A toy car's motor drives its axle through one pair of gears, and this is the small one. Datum: the motor shaft's axis at the motor's front face, z outward.

- Shaft: 2 mm steel with a knurled end, its tip at z = 8.5. A boss 6.45 mm in diameter stands 1 mm out of the face.
- Mating gear: acetal, 50 teeth, module 0.5, 20° pressure angle, profile shift −0.3, tip 25.7 mm and root 23.2 mm in diameter. Its teeth lie from z = 5.25 to 6.75 and drift 0.5 mm either way. Full tooth width must stay engaged.
- Centres: 15.5 mm in use, give or take 0.15 mm.
- Reduction: 4.17 to 1.
- Torque: 0.98 mN·m at stall. Speed: up to about 4,300 rpm in full sun.
- No lubricant. It is pressed on once, in a vice.
- 50,000 a year.

The ratio fixes 12 teeth. At that number, standard teeth are undercut at the root, so the profile is shifted outward by 0.3 of a module. That gives a 7.3 mm tip and a 4.8 mm root, and leaves 1.4 mm of wall round the bore.

The pinion is 5 mm long and sits flush with the shaft's tip, from z = 3.5 to 8.5. It overlaps the mating teeth by 1.75 mm on each side, so the 0.5 mm drift never uncovers them. It also clears the motor's boss by 2.5 mm.

Nylon is tough enough for the press fit and runs dry against acetal. The tooth force at stall is 0.98 / 3 = 0.33 N, which bends a tooth at under 3 MPa, counting only the 1.5 mm in contact.

The bore is 1.95 mm and goes right through, with a 0.3 mm lead-in at the motor's end, where the shaft enters. There is no hub, so teeth and bore are moulded in one half, with the gate on the outer end.

CAD program (CadQuery, mm):

```python
"""Pinion. Its outer end, flush with the shaft's tip, is z = 0, and z runs toward the motor: 8.5 less the brief's z."""

from math import acos, cos, degrees, pi, radians, sin, tan
import cadquery as cq

BORE_LEAD = 0.3
GEAR_BORE = 1.95
MODULE, PRESSURE_ANGLE, SHIFT, DEDENDUM, TOOTH_THINNING, ROOT_ROUND = 0.5, 20, 0.3, 1.5, 0.07, 0.2  # the deep root of fine-pitch gears
PINION_TEETH, PINION_L = 12, 5


def polar(radius, angle):
    return radius * cos(radians(angle)), radius * sin(radians(angle))


def gear_outline(teeth, shift):
    """Involute spur teeth; the first points along x."""
    alpha, pitch_r = radians(PRESSURE_ANGLE), MODULE * teeth / 2
    base_r, root_r, tip_r = pitch_r * cos(alpha), pitch_r + MODULE * (shift - DEDENDUM), pitch_r + MODULE * (shift + 1)
    thickness = MODULE * (pi / 2 + 2 * shift * tan(alpha)) - TOOTH_THINNING

    def half_angle(radius):
        roll = acos(min(base_r / radius, 1))
        return degrees(thickness / (2 * pitch_r) + tan(alpha) - alpha - tan(roll) + roll)

    foot_r = root_r + ROOT_ROUND
    radii = [foot_r + (tip_r - foot_r) * k / 5 for k in range(6)]
    outline = cq.Workplane("XY").moveTo(*polar(foot_r, -half_angle(foot_r)))
    for tooth in range(teeth):
        at, step = tooth * 360 / teeth, 360 / teeth
        rising = [polar(radius, at - half_angle(radius)) for radius in radii]
        falling = [polar(radius, at + half_angle(radius)) for radius in reversed(radii)]
        outline = (
            outline.spline(rising[1:], includeCurrent=True)
            .threePointArc(polar(tip_r, at), falling[0])
            .spline(falling[1:], includeCurrent=True)
            .threePointArc(polar(root_r, at + step / 2), polar(foot_r, at + step - half_angle(foot_r)))
        )
    return outline.close()


result = (
    gear_outline(PINION_TEETH, SHIFT)
    .extrude(PINION_L)
    .faces(">Z")
    .workplane(origin=(0, 0, PINION_L))
    .cskHole(GEAR_BORE, GEAR_BORE + 2 * BORE_LEAD, 90, depth=PINION_L)
)
```
